The wrist of a small robot bends between two ears, and needs a fixed end to its travel in case the control fails. 1,200 a year.

Datum: the bend axis, with z = 0 on the left ear's inner face, positive toward the wrist. The wrist's side is at z 1.5. It has an annular groove of mean radius 32, 6.38 wide, floor at z 5.5, with a soft aluminium pad 3.42 thick at each end. Between the pads 255° are free; the wrist must travel 241°.

The ear is aluminium, 5 thick, with a Ø52.5 bore. A bearing support fills the bore with a Ø52.4 plug; its steel flange, Ø64 x 2.5, lies on the ear's outside. From the bore a notch 22.03 wide reaches out to radius 35.3, right through the ear. Over it the flange has two Ø2.9 holes at radius 29, 15° to each side of the notch's middle. The stop must come out to the left together with the support. Force on it: 1.1 kN at peak torque with the load's weight, 1.8 kN in a crash.

The stop has to leave with the support, so it is fixed to the support's flange and only keyed in the ear. I mill it in one piece from C45: a foot that fills the notch, and a shoe that stands on it.

The foot is 22 wide and 5 thick, between radii of 26.3 and 34.7 mm. Its sides pass the crash force to the notch over about 9 x 5 mm, which is 40 MPa on the aluminium. Two M2.5 threads, 15° to each side of the middle, take screws through the flange. They hold the foot against the flange when the force tries to tip it.

The shoe spans 255 - 241 = 14°. It runs from 29.3 to 34.7 mm radius and stands 5 mm high, so it clears the groove by 0.5 mm all round. The pad pushes it about 3.5 mm above the ear's face: 1.8 kN there bends its root with 6.4 N m, about 120 MPa, well within C45.

The part in CadQuery (millimetres):

```python
"""J5 stop."""

import math
import cadquery as cq

ROOM = 0.5  # round the shoe

# J5
FACE, FLOOR, SIDE = 24.5, 29.5, 23
HOLE = 52.5
JOURNAL_PCD = 58
STOP_RADIUS, STOP_SPAN, STOP_WIDTH, STOP_DEPTH = 32, 14, 6.38, 4
STOP_M, STOP_SCREWS = 2.5, (-15, 15)
J5_FOOT_WIDTH = 22  # the J5 stop stands on a foot, which fills a notch in the left ear and is screwed to the journal


def ring(pcd, angles):
    """Spots on a bolt circle."""
    return [(pcd / 2 * math.cos(math.radians(a)), pcd / 2 * math.sin(math.radians(a))) for a in angles]


shoe_inner = STOP_RADIUS - STOP_WIDTH / 2 + ROOM
outer = STOP_RADIUS + STOP_WIDTH / 2 - ROOM
stop_height = FACE - SIDE + STOP_DEPTH - ROOM  # Of a shoe over the ear's inner face.

inner = HOLE / 2 + 0.05
foot_thickness = FLOOR - FACE

# the hinge is the z axis, and z = 0 is the ear's inner face
foot = (
    cq.Workplane("XY")
    .circle(outer)
    .circle(inner)
    .extrude(-foot_thickness)
    .intersect(
        cq.Workplane("XY", origin=(0, 0, -foot_thickness))
        .box(outer + 1, J5_FOOT_WIDTH, foot_thickness, centered=(False, True, False))
    )
)

screws = (
    cq.Workplane("XY")
    .pushPoints(ring(JOURNAL_PCD, STOP_SCREWS))
    .circle(STOP_M / 2)
    .extrude(-foot_thickness)
)

sector = (
    cq.Workplane("XY")
    .polyline([(0, 0), *ring(4 * outer, (-STOP_SPAN / 2, STOP_SPAN / 2))])
    .close()
    .extrude(stop_height)
)
shoe = (
    cq.Workplane("XY")
    .circle(outer)
    .circle(shoe_inner)
    .extrude(stop_height)
    .intersect(sector)
)

result = foot.cut(screws).union(shoe)
```
